Front half of a feeder for 1.75 mm filament on a moving print head. Datum: filament axis at the head's top face; x right, y rear, z up.

- Head: M3 threads at (±22, 0.5).
- Rear housing: flat face at y = 7, with M3 screws along y at x, z = (−12.5, 30.5) and (15.6, 4.5).
- Drive wheel: 8 mm diameter, 9.5 mm over its teeth, on a 5 mm shaft along y at x = −4.25, z = 14. Its front bearing, 8 × 2.5 mm, starts at y = −7, with a 0.6 mm wave washer before it.
- Opposite wheel at x = 4.25, on a lever from y = −5.9 to 6.7. Its 3 mm pivot pin lies at x = 7.2, z = 4.5.
- Lever spring: M3 screw along x at y = −5.6, z = 27.
- Tubes of 4 mm: one from below ending at z = 7, one from above.
- Loads: 71 N filament push, 28 N between wheels.
- Light weight matters; air 60 °C. 200 a year.

Wheel, filament and tubes have to share one alignment, so a single body holds them all. PA12 is light, and sintering forms the crossing rooms without supports. Bearing, tube and pin seats and the filament way are then reamed in a jig.

The tower is 34 mm high, including its 4 mm foot. The upper tube sits 12 mm deep in a 3.9 mm gripping bore. The lower one slides into a 4.1 mm seat. Between them runs a 2 mm way, with a cone below the wheels to catch the filament.

The bearing's 8.05 mm seat lets it slide against its wave washer, which takes up end play. If one bearing took both loads, the pressure would be 76 / (8 × 2.5) = 3.8 MPa, low for nylon.

The pivot pin presses into 2.9 mm bores on both sides of the lever's room. Brass inserts take the housing and spring screws. The spring's insert enters from the left, so the screw draws it into the tower.

The model, in CadQuery:

```python
"""Extruder front. The brief's datum lies at (0, -29, 24) here; the axes point the same way."""

import cadquery as cq

SIDES = (-1, 1)
CLEAR = {2: 2.4, 2.5: 2.9, 3: 3.4, 4: 4.5, 5: 5.5}  # ISO 273 medium
INSERT_D, INSERT_L, INSERT_HOLE = 4, 4, 6  # M3 heat-set insert; the housing screws' bosses are 0.2 shorter than INSERT_HOLE
LEAD_IN = 0.4
TUBE_GRIP = 3.9
SHAFT_D = 5
NOZZLE_Y = -29
SHOULDER_X = 26
SLAB_H = (14.5, 24)
TUBE_D, FILAMENT_WAY = 4, 2
GUIDE_H, GUIDE_SEAT_D = (9.5, 31), 4.1  # the guide tube reaches into heat sink and extruder, and lines them up
MODULE = 0.5
WHEEL_TEETH = 17
FEED_H, WHEEL_X, WHEEL_D = 38, MODULE * WHEEL_TEETH / 2, 8
HOUSING_Y = -22
WHEEL_ROOM_Y = -36
FRONT_Y = -42.5
WHEEL_TEETH_Y = (-27, -24.5)
BEARING_D, BEARING_W, PRESS = 8, 2.5, 0.1  # MR85, and the interference of steel in nylon
BEARING_SLIP, PRELOAD_GAP = 0.05, 0.6  # the front bearing slides on a wave washer, which takes up the halves' scatter
WHEEL_PIN_L = 12
WHEEL_PIN_FLOOR = 0.6
PRINT_PLAY = 0.3
HOUSING_SCREWS = [(-12.5, 54.5), (15.6, 28.5)]
EXTRUDER_SCREWS, EXTRUDER_FOOT = [(s * 22, -28.5) for s in SIDES], 4
TOWER_X, TOWER_TOP, TUBE_SOCKET = (-10.5, 3.6), 58, 12
LEVER_PIVOT = (7.2, 28.5)
LEVER_R = 3.4
SPRING_AT = (-34.6, 51)  # y and height


def block(x, y, z):
    """A box between three pairs of coordinates."""
    return cq.Workplane("XY", origin=(x[0], y[0], z[0])).box(x[1] - x[0], y[1] - y[0], z[1] - z[0], centered=False)


def rounds(axis, points, d, span):
    """Cylinders along an axis over a span; the points give the other two coordinates."""
    plane, way = {"X": ("YZ", 1), "Y": ("XZ", -1), "Z": ("XY", 1)}[axis]
    return (
        cq.Workplane(plane)
        .workplane(offset=way * span[0])
        .pushPoints(points)
        .circle(d / 2)
        .extrude(way * (span[1] - span[0]))
    )


FEED_AXIS = [(-WHEEL_X, FEED_H)]
LEVER_Y = (HOUSING_Y - PRINT_PLAY - WHEEL_PIN_FLOOR - WHEEL_PIN_L, HOUSING_Y - PRINT_PLAY)
LEVER_ROOM_Y = LEVER_Y[0] - PRINT_PLAY  # this wall keeps the wheel's pin in
LUG_Y = WHEEL_TEETH_Y[1]

foot, flange_y = (SLAB_H[1], SLAB_H[1] + EXTRUDER_FOOT), HOUSING_Y - INSERT_HOLE + 0.2

tower = block(TOWER_X, (FRONT_Y, HOUSING_Y), (SLAB_H[1], TOWER_TOP)).faces("<Y").edges(">Z").chamfer(4)

plate = (
    cq.Workplane("XY")
    .workplane(offset=foot[0])
    .polyline([(-SHOULDER_X, HOUSING_Y), (-SHOULDER_X, -33), (-14, FRONT_Y), (14, FRONT_Y), (SHOULDER_X, -33), (SHOULDER_X, HOUSING_Y)])
    .close()
    .extrude(EXTRUDER_FOOT)
    .edges("|Z")
    .fillet(1.5)
)

# the filament's way, from the guide tube's seat up to the tube's socket
filament_way = (
    cq.Workplane("XZ", origin=(0, NOZZLE_Y, 0))
    .polyline([
        (0, foot[0]),
        (GUIDE_SEAT_D / 2 + LEAD_IN, foot[0]),
        (GUIDE_SEAT_D / 2, foot[0] + LEAD_IN),
        (GUIDE_SEAT_D / 2, GUIDE_H[1]),
        (FILAMENT_WAY / 2, GUIDE_H[1]),
        (FILAMENT_WAY / 2, GUIDE_H[1] + 1.5),  # the lead-in under the wheels
        (TUBE_D / 2, GUIDE_H[1] + 5.5),
        (FILAMENT_WAY / 2, GUIDE_H[1] + 5.5),
        (FILAMENT_WAY / 2, TOWER_TOP - TUBE_SOCKET),
        (TUBE_GRIP / 2, TOWER_TOP - TUBE_SOCKET),
        (TUBE_GRIP / 2, TOWER_TOP - LEAD_IN),
        (TUBE_GRIP / 2 + LEAD_IN, TOWER_TOP),
        (0, TOWER_TOP),
    ])
    .close()
    .revolve(360, (0, 0), (0, 1))
)

front = (
    tower.union(plate)
    .union(block((0, HOUSING_SCREWS[1][0]), (FRONT_Y + 2, HOUSING_Y), (foot[0], LEVER_PIVOT[1] + LEVER_R)))
    .union(rounds("Y", [LEVER_PIVOT], 2 * LEVER_R, (FRONT_Y, LEVER_ROOM_Y)))
    .union(rounds("Y", HOUSING_SCREWS, 7.2, (flange_y, HOUSING_Y)))
    .cut(rounds("Y", FEED_AXIS, WHEEL_D + 2.2, (WHEEL_ROOM_Y, HOUSING_Y)))
    .cut(rounds("Y", [(WHEEL_X, FEED_H)], WHEEL_D + 2.6, (LEVER_ROOM_Y, HOUSING_Y)))
    .cut(block((LEVER_PIVOT[0] - LEVER_R - 0.6, LEVER_PIVOT[0] + LEVER_R + 1.5), (LEVER_ROOM_Y, LUG_Y), (foot[0], FEED_H)))  # the lever's fork
    .cut(rounds("Y", FEED_AXIS, SHAFT_D + 1, (FRONT_Y, WHEEL_ROOM_Y)))
    .cut(rounds("Y", FEED_AXIS, BEARING_D + BEARING_SLIP, (WHEEL_ROOM_Y - BEARING_W - PRELOAD_GAP, WHEEL_ROOM_Y)))
    .cut(rounds("Y", [LEVER_PIVOT], 3 - PRESS, (FRONT_Y, HOUSING_Y)))
    .cut(rounds("Y", HOUSING_SCREWS, INSERT_D, (HOUSING_Y - INSERT_L - 0.8, HOUSING_Y)))
    .cut(rounds("X", [SPRING_AT], CLEAR[3], TOWER_X))
    .cut(rounds("X", [SPRING_AT], INSERT_D, (TOWER_X[0], TOWER_X[1] - 3)))  # the insert goes in from the left
    .cut(rounds("X", [SPRING_AT], INSERT_D + 0.8, (TOWER_X[0], TOWER_X[1] - 3 - INSERT_L)))
    .cut(filament_way)
    .cut(rounds("Z", EXTRUDER_SCREWS, CLEAR[3], foot))
)

result = front
```
